- Job: stop the two drive brackets of a small robot from spreading at the bottom when the wheels are loaded.
- Datum: the robot's centreline. Each bracket foot has a 2 mm dowel standing down at 52.5 mm and an M3 screw at 47 mm, all on one crosswise line.
- The feet's undersides are 3.8 mm above the track. The M3 heads, 1.65 mm high, go below this part and must keep at least 1 mm of air.
- Load: up to 16 N of pull between the brackets.
- Indoors, dry. One a year.

The load is plain tension, so a flat strip does it. The room under the feet sets the thickness: 3.8 − 1.65 − 1 leaves 1.15 mm, and I use 1 mm phenolic laminate. That keeps the screw heads 1.15 mm off the track.

The strip is 113 mm long and 8 mm wide. Its weakest section is across a 3.2 mm screw hole, where 4.8 mm² carries 16 N at 3.3 MPa.

The dowel holes are 2.05 mm, close on the pins, so the brackets can hardly move before the strip pulls. The screw holes have ordinary clearance and only clamp.

Sheet taped to a spoil board is drilled and cut out in one set-up, with 2 mm corners that any small cutter can follow.

CAD program (CadQuery, mm):

```python
"""Cross tie. Joins both brackets under the main board, so that weight and downforce don't splay the wheels."""

import cadquery as cq

LEFT, RIGHT = -1, 1
SIDES = (LEFT, RIGHT)
M3_HOLE = 3.2
TIE_W, TIE_T = 8.0, 1.0
DOWEL_HOLE = 2.05
DOWEL_Y = 52.5
FAN_Y = 47.0
RAIL_CORNER = 2.0
TIE_HOLES = {d: [(side * y, 0) for side in SIDES] for d, y in ((M3_HOLE, FAN_Y), (DOWEL_HOLE, DOWEL_Y))}

tie = (
    cq.Workplane("XY")
    .rect(2 * DOWEL_Y + TIE_W, TIE_W)
    .extrude(TIE_T)
    .edges("|Z")
    .fillet(RAIL_CORNER)
)
for d, places in TIE_HOLES.items():
    tie = tie.cut(cq.Workplane("XY").pushPoints(places).circle(d / 2).extrude(TIE_T))

result = tie
```
